- Keeps a hand-tightened ring nut from working loose under a valve header. 400 a year.
- Datum: header underside; heights count upward.
- Header: a blind hole 6.5 mm across and 19 mm deep, 31.8 mm from the nut's axis.
- Nut: anodised aluminium, 61.5 mm outside, top face at −3 mm. It has radial notches 3 mm wide and 1.8 mm deep, every 15°.
- Spring: 5.5 mm outside, in the top of the hole, 10 mm long when the nut is locked. It pushes the pin down.
- Release: a thin pick enters from the back through a 4 mm hole centred at 6 mm, and must raise the pin until the nut turns freely.
- Cabinet air to 60 °C; drips of dilute hydrofluoric acid are possible.

The pin has to drop into a notch by itself and come out with a pick. It is turned from PVDF rod, which stands acid drips, is stiffer than PTFE and is softer than the nut's anodised surface.

The body is 6.3 mm across, 0.2 mm under its hole, so it slides freely. It is 13.6 mm long and rests on the floor of a notch, with 9 mm inside the header to guide it and 10 mm left above for the spring.

The end stays round at the full 6.3 mm, because nothing stops the pin from turning in its hole. A blade to suit 3 mm notches would be 2.7 mm wide, and more than about 10° out of line it would stay on top of the nut, which is then not locked. The round end drops in at any angle. Only its inner 2 mm or so lies over the nut.

That part is up to 5.8 mm wide, so the pin can't lock a nut with 3 mm notches. The nut's designer is asked for notches 6.5 mm wide and 1.6 mm deep, every 18°. They give the pin 0.3 mm of play on each side, and it sits on their floor.

A groove 2 mm wide, cut down to 4 mm diameter, takes the pick. When locked, its upper shoulder is at 5 mm, 1 mm above the bottom of the pick hole. The hole's top is at 8 mm, so there is room for the 1.6 mm lift that frees the nut.

CAD program (OpenSCAD, mm):

```openscad
// Lock pin, upright as fitted. z = 0 is level with the nut's top face, 3 mm below the header's underside.

$fn = 96;

PLAY = 0.2;
LOCK_D = 6.3;
TIP_H = 1.6;  // enters a notch of the nut, down to its floor
LOCK_L = 12;
LOCK_GROOVE_Z = 7;
LOCK_GROOVE_DEPTH = 1.25;
LOCK_GROOVE_WIDTH = 2;

// A solid of revolution about z from [diameter, z] corners.
module turned(profile) {
    rotate_extrude()
        polygon([for (p = profile) [p[0] / 2, p[1]]]);
}

function seal_groove(d, z, depth, width, play = PLAY) =
    let (root = d - 2 * depth, half = width / 2)
    [[d - play, z - half], [root, z - half], [root, z + half], [d - play, z + half]];

LOCK_NECK = seal_groove(LOCK_D + PLAY, LOCK_GROOVE_Z, LOCK_GROOVE_DEPTH, LOCK_GROOVE_WIDTH);

// Round to the tip, so that it drops into a notch at any angle.
module pin() {
    turned(concat(
        [[0, -TIP_H], [LOCK_D, -TIP_H]],
        LOCK_NECK,
        [[LOCK_D, LOCK_L], [0, LOCK_L]]
    ));
}

pin();
```
